This part is the leg structure of one side of a standing curl bench; 1,000 are needed a year. Measured from the floor and the bench's mid-length, its two ends, centred 443 mm either way, stand on foot plates whose tops are 8 mm up and which are centred 472 mm either way, and its level top has its axis at 327 mm. Two 48.3 mm tubular struts land on that top, leaning outward 40° from vertical, their axes crossing its axis at ±127 mm, and they must drain into it. A 76.2 mm square stub joins from one side, 58 mm off the middle. A parked bar brings 1,780 N through the struts, acting up to 385 mm from the middle. At other times the stub brings 1,540 N with 170 N·m about its own axis, and up to 270 N·m that twists the top. The bench stands indoors on mopped floors.

The bar decides the section. With it 385 mm out, the near foot carries 1,780 × 828 / 886 = 1,660 N, which bends the top by about 470 N·m where the strut lands. Mild steel tube, 76.2 × 3 mm, sees about 51 MPa there, with the drain holes deducted, which it bears easily. The stub gives less, about 36 MPa in bending and 11 in shear.

One tube with two bends needs no welded corners. The legs splay 24° from vertical, which shortens the tube and keeps each bend to 66°. The 178 mm radius is 2.3 diameters, comfortable for a mandrel bender. It leaves the top straight to 185 mm either side of the middle, so the strut saddles run only about 5 mm into the bend. Both ends are trimmed level after bending, so that they sit flat on the foot plates. Four 10 mm holes in the upper wall, hidden inside the struts, let them drain. Each strut has two, 15 mm either side of the tube's crown, which is the highest line of the strut's floor. A single hole on the crown would leave about 2 ml of water in each strut, in pockets up to 6 mm deep on both sides; the pairs leave less than 1 mm. Powder coat protects the outside.

The part in FreeCAD (millimetres):

```python
"""Arch."""

from math import cos, radians, sin, tan
import FreeCAD as App
import Part
from FreeCAD import Vector

WALL = 3
FOOT_T = 8
VENT_D = 10  # vents and drains of the welded tubes
ARCH_D, ARCH_Z, ARCH_R, LEG_LEAN, LEG_X = 76.2, 327, 178, 24, 443
STRUT_LEAN = 40
STRUT_X = 127
STRUT_FOOT_X = STRUT_X + ARCH_D / 2 * tan(radians(STRUT_LEAN))
DRAIN_Y = 15  # either side of the crown, where the struts' floors are low

lean = tan(radians(LEG_LEAN))
knee, toe = LEG_X - (ARCH_Z - FOOT_T) * lean, LEG_X + ARCH_D * lean

# the bends start and end this far from the knees
bend = ARCH_R * tan(radians(90 - LEG_LEAN) / 2)
bend_x = knee + bend * sin(radians(LEG_LEAN))
bend_z = ARCH_Z - bend * cos(radians(LEG_LEAN))

# halfway round the bends
mid = radians(90 + LEG_LEAN) / 2
mid_x = knee - bend + ARCH_R * cos(mid)
mid_z = ARCH_Z - ARCH_R + ARCH_R * sin(mid)

start = Vector(-toe, 0, FOOT_T - ARCH_D)
left_low, left_top = Vector(-bend_x, 0, bend_z), Vector(-knee + bend, 0, ARCH_Z)
right_top, right_low = Vector(knee - bend, 0, ARCH_Z), Vector(bend_x, 0, bend_z)
end = Vector(toe, 0, FOOT_T - ARCH_D)

path = Part.Wire([
    Part.LineSegment(start, left_low).toShape(),
    Part.Arc(left_low, Vector(-mid_x, 0, mid_z), left_top).toShape(),
    Part.LineSegment(left_top, right_top).toShape(),
    Part.Arc(right_top, Vector(mid_x, 0, mid_z), right_low).toShape(),
    Part.LineSegment(right_low, end).toShape(),
])

outer, inner = [
    path.makePipeShell([Part.Wire(Part.makeCircle(r, start, Vector(lean, 0, 1)))], True, False)
    for r in (ARCH_D / 2, ARCH_D / 2 - WALL)
]
arch = outer.cut(inner)

# the legs end flat on the feet
below = Part.makeBox(
    2 * (toe + ARCH_D), 2 * ARCH_D, 2 * ARCH_D,
    Vector(-toe - ARCH_D, -ARCH_D, FOOT_T - 2 * ARCH_D),
)
arch = arch.cut(below)

# the struts drain into the legs
drains = [
    Part.makeCylinder(VENT_D / 2, ARCH_D, Vector(s * STRUT_FOOT_X, t * DRAIN_Y, ARCH_Z))
    for s in (-1, 1) for t in (-1, 1)
]
arch = arch.cut(drains)

result = arch
Part.show(result)
```
